This housing joins a robot's upper arm to its forearm, 450 a year, indoors; measure from the elbow axis, x forward, y left, z up. It turns between fork faces at y = ±78.5, driven with up to 730 N m by a gear output at y = 65 (spigot Ø131, eight M8 on Ø116) and steadied by a 120 × 150 × 16 ball bearing whose right face is at y = −77. It holds the forearm-roll gear (Ø115, twelve M5 on Ø106, case face at x = 221, axis at z = 65) and a 60 mm square motor reaching 110 back from x = 181, shaft at z = −5, whose bracket takes M5 at x = 144 and 160, y = ±43.5, z = 114 and lifts out upward; a 35 × 25 crash block mounts behind the axis, and the underside folds into a hollow 100 wide. The gear output also has a 6 mm diamond pin at x = 58, z = 0. The crash block is centred at y = 57.5, 137° from forward by way of the top, on two M8 16 apart. Folded, the housing meets a bumper at x = 118, y = 62, z = −16. It also takes a top cover (six M4 at x = 10, 120 and 230, y = ±56, z = 127), a plug bracket (M4 at x = 118, y = ±43.5, z = 114), a cable clamp (M5 at x = 30, y = 17.5, z = 91) and, in its left side, a grease nipple and a drain (M5 at x = 116, z = 7 and x = 108, z = 27). A 6 mm pin sets the origin of each axis: at x = 0, z = −90 in the right end of the barrel, and at y = 0, z = −19 in the front.

Two gears at right angles, a motor and a cable path in one stiff body call for a cored casting: A356, sand cast and hardened to T6, with 7 mm general walls.

A barrel of about Ø192, faced to 154 wide, leaves 1.5 mm to each fork face. The eight M8 carry 730 / 0.058 = 12.6 kN between them, 1.6 kN each. The bearing seat is 0.5 mm deeper than the bearing and lets its outer ring slide, so that only the gear locates the housing.

In front, a 140 wide block leaves 12.5 mm beside the Ø115 seat, with a 12 mm wall behind the gear. The motor hangs in a belly 86 wide, which enters the 100 wide hollow. A 192 × 102 opening on top lets motor and bracket out. Ribs along the side walls feed metal from the heavy front to the bracket ledges as the casting freezes. The crash block is let 8 mm into a solid pad.

CAD program (CadQuery, mm):

```python
"""Elbow."""

import math
import cadquery as cq

J4_RISE = 65
J4_AT = (0, J4_RISE)
DRAFT = 1
STOCK = 2.5  # machining allowance on castings
LEAD_IN = 0.5
ROUGH = 0.4  # left in a seat that is finished in line with the one across from it
PLAY = 0.015
END_FLOAT = 0.5
PITCH = {4: 0.7, 5: 0.8, 8: 1.25}
TAP_DRILL = {4: 3.3, 5: 4.2, 8: 6.8}
CLEAR = {8: 9}


def ring(pcd, count, start=0, at=(0, 0)):
    return [(at[0] + pcd / 2 * math.cos(a), at[1] + pcd / 2 * math.sin(a)) for a in (math.radians(start + 360 * k / count) for k in range(count))]


def grid(us, vs):
    return [(u, v) for u in us for v in vs]


def oblong(u0, u1, v0, v1, r=0):
    return [(u0 + r, v0 + r, r), (u1 - r, v0 + r, r), (u1 - r, v1 - r, r), (u0 + r, v1 - r, r)]


R3_OUT_PCD, R3_OUT_COUNT, R3_OUT_M = 116, 8, 8
R4_D, R4_THICK, R4_PCD, R4_COUNT, R4_M, R4_OUT_LONG = 115, 40, 106, 12, 5, 10
OUTPUT_PIN, OUTPUT_PIN_AT = 6, (58, 0)  # diamond pin; it clocks the link on its output
SPIGOT = 131
BEARING_OUTSIDE, BEARING_WIDE = 150, 16
OUTPUT_FACE = {"J3": 65, "J4": 271}  # along the joint's axis
J4_BRACKET_SCREWS = grid((144, 160), (-43.5, 43.5))
STOP_LONG = 35
STOP_WIDE = 25
STOP_SINK = 8
STOP_BLOCK, STOP_SCREWS = oblong(-STOP_LONG / 2, STOP_LONG / 2, -STOP_WIDE / 2, STOP_WIDE / 2, 3), grid((-8, 8), (0,))
ZERO_AT = {"J3": (0, -90), "J4": (0, -84)}
ELBOW_R, ELBOW_HALF, BLOCK_HALF, ELBOW_FRONT, ELBOW_TOP, ELBOW_WALL = 96, 77, 70, 267, 127, 7
BLOCK = [(0, 10, 22), (210, 7, 20), (252, -18, -20), (290, 18, 16), (290, 111, 16), (6, 99, 28), (-36, 56, 30)]
BELLY = [(40, -23, 24), (212, -23, 24), (232, -6, 24), (40, 30, 24)]
ELBOW_MOUTH = oblong(16, 208, -51, 51, 8)
ELBOW_PLATE_SCREWS = grid((10, 120, 230), (-56, 56))
LEDGE_TOP, LEDGE_ENDS, LEDGE_EDGE = 114, (108, 172), 37
FEED_RIB_WALL, FEED_RIB_HIGH = 13, 18  # along each side wall; it feeds the ledge from the heavy front as the casting freezes
PLUG_BRACKET_SCREWS = grid((118,), (-43.5, 43.5))
ZERO_LUG = [(-6, -82, 12), (0, -82.2, 12), (6, -82, 12), (46, -76, -16), (52, -58, 0), (-52, -58, 0), (-46, -76, -16)]  # seen along the forearm-roll axis; the forearm's rear end has the same lug
ELBOW_NIPPLE_AT = (116, 7)
ELBOW_DRAIN_AT = (108, 27)
GREASE_BOSS = 56  # pressure lines lead from the nipple to the J3 reducer and back to the drain
LAND_AT, LAND_LEVEL = (118, 62), -16  # under the block, where the folded elbow meets its bumper
ELBOW_STOP_ANGLE, ELBOW_STOP_Y = 137, 57.5  # the block on the barrel, for the other end of the range
ELBOW_STOP = cq.Plane(origin=(0, ELBOW_STOP_Y, 0), xDir=(0, 1, 0),
                      normal=(math.cos(math.radians(ELBOW_STOP_ANGLE)), 0, math.sin(math.radians(ELBOW_STOP_ANGLE))))
CLAMP_LEVEL, CLAMP_SCREW = 91, (30, 17.5)
WAYS = {"+X": (1, 0, 0), "+Y": (0, 1, 0), "-Y": (0, -1, 0), "+Z": (0, 0, 1)}
SIDES = (("+Y", 1), ("-Y", -1))
SLOPE = math.tan(math.radians(DRAFT))


def spot(way, level, at=(0, 0)):
    """The point (u, v) on the face that looks along way. A slanted face is given as a Plane."""
    if isinstance(way, cq.Plane):
        return way.toWorldCoords((*at, level))
    u, v = at
    return cq.Vector(*{"X": (level, u, v), "Y": (u, level, v), "Z": (u, v, level)}[way[1]])


def seat(way, level, at=(0, 0)):
    """The plane at that point, its x along u."""
    if isinstance(way, cq.Plane):
        return cq.Plane(spot(way, level, at), way.xDir, way.zDir)
    return cq.Plane(spot(way, level, at), spot(way, 0, (1, 0)), cq.Vector(*WAYS[way]))


def inset(outline, by):
    return [(u, v, r - by) for u, v, r in outline]


def shifted(points, by):
    return [(by[0] + u, by[1] + v, *r) for u, v, *r in points]


def tangents(outline):
    """The outward direction, as an angle, of the straight that leaves each circle."""
    return [math.atan2(b[1] - a[1], b[0] - a[0]) - math.acos((a[2] - b[2]) / math.dist(a[:2], b[:2])) for a, b in zip(outline, outline[1:] + outline[:1])]


def corners(outline):
    """Start, middle and end of the arc on each circle."""
    out, angles = [], tangents(outline)
    for (u, v, r), a, b in zip(outline, angles[-1:] + angles, angles):
        sweep = (b - a) % math.tau if r >= 0 else -((a - b) % math.tau)
        out.append([(u + r * math.cos(a + sweep * f), v + r * math.sin(a + sweep * f)) for f in (0, 0.5, 1)])
    return out


def flat(outline):
    """The outline as a closed wire on the XY plane."""
    if len(outline) == 1:
        u, v, r = outline[0]
        return cq.Workplane("XY").moveTo(u, v).circle(r)
    arcs = corners(outline)
    wire = cq.Workplane("XY").moveTo(*arcs[0][0])
    for k, ((_, _, r), (start, middle, end)) in enumerate(zip(outline, arcs)):
        if k:
            wire = wire.lineTo(*start)
        if r:
            wire = wire.threePointArc(middle, end)
    return wire.close()


def prism(outline, way, start, end, draft=0, edge=0, root=0):
    """The outline extruded along way from start to end, with draft; edge rounds the far end and root the near one."""
    if way == "+Y":
        outline = [(u, -v, r) for u, v, r in reversed(outline)]
    body = flat(outline).extrude(abs(end - start), taper=draft)
    if edge:
        body = body.faces(">Z").edges().fillet(edge)
    if root:
        body = body.faces("<Z").edges().fillet(root)
    return cq.Workplane(obj=body.val().moved(cq.Location(seat(way, start))))


def across(outline, half, edge=0):
    """A body parted at y = 0 and drafted both ways, which has the outline at its two sides."""
    left, right = (prism(inset(outline, -half * SLOPE), way, 0, side * half, DRAFT, edge) for way, side in SIDES)
    return left.union(right)


def blended(body, other, radius):
    """Two bodies joined, with a fillet where they meet."""
    old = cq.Compound.makeCompound(body.edges().vals() + other.edges().vals())
    return (
        body.union(other)
        .edges()
        .filter(lambda e: old.distance(cq.Vertex.makeVertex(*e.positionAt(0.5).toTuple())) > 0.005)
        .fillet(radius)
    )


def rods(d, way, start, end, points=((0, 0),)):
    return cq.Workplane("XY").newObject([prism([(*p, d / 2)], way, start, end).val() for p in points])


def block(x0, x1, y0, y1, z0, z1):
    return cq.Workplane("XY", origin=(x0, y0, z0)).box(x1 - x0, y1 - y0, z1 - z0, centered=False)


def turned(profile, way, level, points=((0, 0),)):
    """A turned profile of (radius, z), set at each point of a face."""
    tool = cq.Workplane("XZ").polyline(profile).close().revolve(360, (0, 0, 0), (0, 1, 0)).val()
    return cq.Workplane("XY").newObject([tool.moved(cq.Location(seat(way, level, p))) for p in points])


def bore(way, level, d, depth, at=(0, 0)):
    """A bore with a lead-in at its mouth."""
    r = d / 2
    return turned([(0, -depth), (r, -depth), (r, -LEAD_IN), (r + LEAD_IN, 0), (0, 0)], way, level, [at])


def drill_point(d):
    return d / 2 * math.tan(math.radians(20))


def holes(way, level, points, d, depth):
    return turned([(0, -depth - drill_point(d)), (d / 2, -depth), (d / 2, 0.5), (0, 0.5)], way, level, points)


def stepped(way, level, points, d, depth, core, deep):
    """Holes finished to depth in a smaller drilled core."""
    return turned([(0, -deep - drill_point(core)), (core / 2, -deep), (core / 2, -depth), (d / 2, -depth), (d / 2, 0.5), (0, 0.5)], way, level, points)


def reamed(way, level, points, d, depth):
    return stepped(way, level, points, d, depth, round(d) - 0.2, depth + 2)


def taps(way, level, points, d, depth):
    return stepped(way, level, points, d, depth, TAP_DRILL[d], depth + 3 * PITCH[d])


case = OUTPUT_FACE["J4"] - R4_OUT_LONG - R4_THICK
wall = case - 12
ports = [ELBOW_NIPPLE_AT, ELBOW_DRAIN_AT]

# the casting's outside
body = blended(blended(across(BLOCK, BLOCK_HALF, 8), across(BELLY, 43, 21), 10), across([(0, 0, ELBOW_R)], ELBOW_HALF + STOCK), 6)
body = (
    body
    .union(prism(shifted(ZERO_LUG, J4_AT), "+X", 230, 280))
    .union(prism(oblong(90, LAND_AT[0] + 21, LAND_LEVEL - 0.55, 0, 2), "+Y", 30, BLOCK_HALF - 0.5, DRAFT, 1))
    .intersect(across(oblong(-120, ELBOW_FRONT + 2, -120, 150, 1), 90))
    .union(across(oblong(3, 239, 112, ELBOW_TOP + 1.5, 1), 61.5))
)

# the core
core = (
    prism(inset(BLOCK, ELBOW_WALL), "+Y", ELBOW_WALL - BLOCK_HALF, BLOCK_HALF - ELBOW_WALL, edge=4, root=4)
    .cut(block(wall, 320, -80, 80, -60, 140))
    .union(prism(inset(BELLY, 6), "+Y", -37, 37, edge=15, root=15))
    .cut(block(wall, 320, -80, 80, J4_RISE - R4_D / 2 - 10, 140))
    .union(prism([(0, 0, ELBOW_R - ELBOW_WALL)], "+Y", -54, 62, edge=4, root=4))
    .cut(rods(154, "+Y", OUTPUT_FACE["J3"] - 14, 80))
    .cut(rods(182, "-Y", -54, -80))
)
for way, side in SIDES:  # ledges for the motor bracket and the plug bracket
    core = core.cut(prism(oblong(*LEDGE_ENDS, LEDGE_TOP - 10, LEDGE_TOP + 2, 1), way, side * LEDGE_EDGE, side * 70))
    core = core.cut(prism(oblong(LEDGE_ENDS[0], wall + 5, LEDGE_TOP - FEED_RIB_HIGH, LEDGE_TOP, 2), way, side * (BLOCK_HALF - FEED_RIB_WALL), side * BLOCK_HALF, root=1.5))
core = (
    core
    .cut(prism([(*CLAMP_SCREW, 7), (34, 70, 7)], "+Z", 77, 88))
    .cut(rods(13, "+Z", 86, CLAMP_LEVEL + 2, [CLAMP_SCREW]))
    .cut(rods(14, "-Y", BLOCK_HALF, GREASE_BOSS, ports))
    .cut(prism(inset(STOP_BLOCK, -4), ELBOW_STOP, 71, ELBOW_R + 5))
    # prints
    .union(rods(100, "+Y", 40, ELBOW_HALF + 35))
    .union(rods(138, "-Y", -40, -ELBOW_HALF - 35))
    .union(prism(ELBOW_MOUTH, "+Z", LEDGE_TOP + 2, ELBOW_TOP + 35))
    .union(rods(R4_D - 2 * STOCK, "+X", wall + 12 + STOCK, ELBOW_FRONT + 35, [J4_AT]))
    .union(rods(SPIGOT - 2 * STOCK, "+Y", OUTPUT_FACE["J3"] + STOCK, ELBOW_HALF + STOCK))
    .union(rods(92, "+X", wall - 5, wall + 20, [J4_AT]))
)

blank = body.cut(core)

# facings and pockets
piece = (
    blank
    .cut(prism(oblong(-5, 272, -70, 70), "+Z", ELBOW_TOP, ELBOW_TOP + 6))  # plate seat
    .cut(prism(oblong(-72, 72, -32, 130), "+X", ELBOW_FRONT, ELBOW_FRONT + 7))  # front
    .cut(prism(inset(STOP_BLOCK, -0.2), ELBOW_STOP, ELBOW_R - STOP_SINK, ELBOW_R + 4))  # stop block seat
    .cut(prism(oblong(LEDGE_ENDS[0] - 11, LEDGE_ENDS[1] + 11, -50.5, 50.5, 10.5), "+Z", LEDGE_TOP, LEDGE_TOP + 3))  # bracket seats
)

# the barrel's seats: the reducer's output on the left, the support bearing on the right
face = OUTPUT_FACE["J3"]
shoulder = BEARING_WIDE + END_FLOAT - ELBOW_HALF
for way, side in SIDES:  # barrel ends
    piece = piece.cut(rods(2 * ELBOW_R + 4, way, side * ELBOW_HALF, side * (ELBOW_HALF + STOCK)))
piece = (
    piece
    .cut(rods(R3_OUT_PCD + 16, "+Y", face - 16, face - 12))  # screw seats
    .cut(rods(BEARING_OUTSIDE + 2 * PLAY, "+Y", -ELBOW_HALF, shoulder))  # bearing seat in line
    .cut(bore("+Y", ELBOW_HALF, SPIGOT, ELBOW_HALF - face))  # output pilot
    .cut(bore("-Y", -ELBOW_HALF, BEARING_OUTSIDE - ROUGH, BEARING_WIDE + END_FLOAT))  # bearing seat roughed
    .cut(rods(143, "+Y", shoulder, shoulder + 8))  # bearing shoulder
)

# reducer seat, clamp seat and grease port seats
piece = (
    piece
    .cut(bore("+X", ELBOW_FRONT, R4_D, ELBOW_FRONT - case, J4_AT))
    .cut(rods(16, "+Z", CLAMP_LEVEL, CLAMP_LEVEL + STOCK + 1, [CLAMP_SCREW]))
    .cut(rods(10, "+Y", BLOCK_HALF - 1.5, BLOCK_HALF + 1, ports))
)

# holes
piece = (
    piece
    .cut(holes("+Y", face, ring(R3_OUT_PCD, R3_OUT_COUNT, 180 / R3_OUT_COUNT), CLEAR[R3_OUT_M], 13))  # output screws
    .cut(reamed("+Y", face, [OUTPUT_PIN_AT], OUTPUT_PIN + 2 * PLAY, 7))  # output pin
    .cut(reamed("-Y", -ELBOW_HALF, [ZERO_AT["J3"]], 6, 8))  # zeroing hole
    .cut(taps("+Y", BLOCK_HALF - 1.5, ports, 5, 15))  # grease ports
    .cut(taps(ELBOW_STOP, ELBOW_R - STOP_SINK, STOP_SCREWS, 8, 14.5))  # stop block screws
    .cut(taps("+Z", ELBOW_TOP, ELBOW_PLATE_SCREWS, 4, 9))  # plate screws
    .cut(taps("+Z", LEDGE_TOP, J4_BRACKET_SCREWS, 5, 12))  # bracket screws
    .cut(taps("+Z", LEDGE_TOP, PLUG_BRACKET_SCREWS, 4, 12))  # plug bracket screws
    .cut(taps("+Z", CLAMP_LEVEL, [CLAMP_SCREW], 5, 10))  # clamp screw
    .cut(taps("+X", case, ring(R4_PCD, R4_COUNT, 180 / R4_COUNT, J4_AT), R4_M, 14))  # reducer screws
    .cut(reamed("+X", ELBOW_FRONT, shifted([ZERO_AT["J4"]], J4_AT), 6, 10))  # zeroing hole
)

result = piece
```
